- Holds the two bearings of a drone's outrunner motor. 8,000 a year.
- Datum: the motor base's top face on the rotor's axis, z up.
- Base: a centring recess, 32 mm across and 2.9 mm deep, and M4 threads at (±15.2, ±15.2).
- Bearings: 12 × 28 × 8 mm, with undersides at z = -1.5 and z = 24. A wave washer in the recess pushes the lower one up with 40 N.
- Stator: its 34.1 mm bore is centred on this part. Its floor rests at z = 4, under the same four screws.
- Above: the spinning bell's ceiling is at z = 36, with a central boss 16.6 mm across that reaches down to z = 32.
- Load: 156 N of thrust, pulling the upper bearing upward.
- Rotor and stator must run concentric.

Everything here is round and must share one axis, so it is turned from 6061-T6 bar. Both bearing seats lie in one bore, open at the foot, and can be finished in one setting.

The upper seat is 27.985 mm, a light press with retaining compound. The lower is 28.02 mm, so that bearing can slide on its wave washer and take up play. The compound is for heat: aluminium outgrows the upper bearing's steel ring by 28 × 0.000012, about 0.00034 mm per °C, so 45 °C of warming uses up the whole 0.015 mm press, and the ring could then creep round in its seat. Thrust pulls the upper bearing against a 1.5 mm lip at the top. In shear that lip sees 196 N / (π × 28 × 1.5), about 1.5 MPa. Its 24 mm opening clears the bell's boss.

Outside, a 34 mm barrel centres the stator and leaves a 3 mm wall round the bearings. A 52 mm flange, 4 mm thick, carries the stator's floor and the four screws. Below it, a 31.96 mm spigot drops into the base's recess and stops 0.4 mm short of its floor, so the flange seats first.

The model, in FreeCAD:

```python
"""Bearing tower. The motor base's top face is at z = 45 here."""

import FreeCAD as App
import Part
from FreeCAD import Vector

DOWN = Vector(0, 0, -1)
SIDES = (1, -1)


def four(x, y):
    return [(x * i, y * j) for j in SIDES for i in SIDES]


CLEAR = {3: 3.4, 4: 4.5, 5: 5.5, 6: 6.6}
COVER_TOP = 45
BEARING = (12, 28, 8)  # 6001
BEARING_ZS, BEARING_SEATS, WAVE_H = (43.5, 69), (BEARING[1] + 0.02, BEARING[1] - 0.015), 1.4
TOWER_D, TOWER_FLANGE_D, TOWER_FLANGE_TOP, TOWER_TOP, TOWER_SCREWS = 34, 52, 49, 78.5, four(15.2, 15.2)


def upright(profile):
    """A section of (radius, z), to be turned about Z."""
    points = [Vector(r, 0, z) for r, z in profile]
    return Part.Face(Part.makePolygon(points + [points[0]]))


TOWER_PILOT = 32
WAVE_Z = BEARING_ZS[0] - WAVE_H


def turned(profile, holes=()):
    part = upright(profile).revolve(Vector(0, 0, 0), Vector(0, 0, 1), 360)
    return part.cut(holes) if holes else part


LIP_Z = BEARING_ZS[1] + BEARING[2]
TOWER_OUTSIDE = [(TOWER_D / 2 - 0.5, TOWER_TOP), (TOWER_D / 2, TOWER_TOP - 0.5), (TOWER_D / 2, TOWER_FLANGE_TOP), (TOWER_FLANGE_D / 2, TOWER_FLANGE_TOP),
                 (TOWER_FLANGE_D / 2, COVER_TOP)]
TOWER_FOOT = WAVE_Z + 0.4
TOWER_SPIGOT = [(TOWER_PILOT / 2 - 0.02, COVER_TOP), (TOWER_PILOT / 2 - 0.02, TOWER_FOOT + 0.4), (TOWER_PILOT / 2 - 0.42, TOWER_FOOT)]
TOWER_INSIDE = [(BEARING_SEATS[0] / 2 + 0.4, TOWER_FOOT), (BEARING_SEATS[0] / 2, TOWER_FOOT + 0.4), (BEARING_SEATS[0] / 2, BEARING_ZS[1] - 1), (BEARING_SEATS[1] / 2, BEARING_ZS[1]),
                (BEARING_SEATS[1] / 2, LIP_Z), (12, LIP_Z), (12, TOWER_TOP)]
TOWER_HOLES = [Part.makeCylinder(CLEAR[4] / 2, 5 + 1, Vector(x, y, TOWER_FLANGE_TOP + 1), DOWN) for x, y in TOWER_SCREWS]


def make_bearing_tower():
    return turned(TOWER_OUTSIDE + TOWER_SPIGOT + TOWER_INSIDE, TOWER_HOLES)


result = make_bearing_tower()
Part.show(result)
```
